This part joins a gripper's main beam to the arm's standard tool flange, and fitters undo it whenever they change tools.

Datum is the flange's vertical axis, at its lower face. The flange is 125 mm across and 15 mm thick. It has a 49.9 mm spigot standing 4 mm down, and four M10 threads on a 100 mm circle, at 45° to the beam. The beam is a steel box section, 40 mm wide, that runs across the axis below. A tube bush on the axis stands 2 mm above the beam's top.

The gripper and its load weigh 41 kg together. The operator pushes with up to 50 N on handles 460 mm out. The screws have to be reached from below with a straight key. Indoors, oil mist. Yearly need: 20, one for each arm.

A flat disc answers the flange directly: 125 mm across, laser-cut from 8 mm S355 and welded on top of the beam.

The load is light, 41 × 9.81 = 402 N plus 50 × 0.46 = 23 N m from the hands, so the thickness comes from the fit. The spigot needs 4 mm and the bush 2. A plate of 8 mm takes both in its centre hole and leaves 2 mm between them. It also lets an M10 × 20 screw reach 12 mm into the flange.

The centre hole is 50.2 mm, so the spigot locates the tool with 0.3 mm of play and still goes in by hand. Four 11 mm holes lie on the 100 mm circle at 45°. That puts each 35 mm to the side of the beam's middle, and a 16 mm screw head clears the beam's flank by 7 mm. A key then comes straight up beside it. The gripper's cylinder lies under the two rear screws, so it comes off first.

The part in OpenSCAD (millimetres):

```openscad
// Tool plate. Lies under the tool flange. z = 0 is its underside, on the beam;
// the flange's lower face, the brief's datum, is at z = 8.

$fn = 192;

PLATE = 8;
SLOT_PLAY = 0.2;
CLEAR_10 = 11;
TOOL_FLANGE_D = 125;
TOOL_CIRCLE = 100;
TOOL_SPIGOT = 50;

eps = 0.01;

module hole(d) {
    translate([0, 0, -eps])
        cylinder(d = d, h = PLATE + 2 * eps);
}

difference() {
    cylinder(d = TOOL_FLANGE_D, h = PLATE);
    hole(TOOL_SPIGOT + SLOT_PLAY);
    for (k = [0 : 3])
        rotate([0, 0, 45 + 90 * k])
            translate([TOOL_CIRCLE / 2, 0, 0])
                hole(CLEAR_10);
}
```
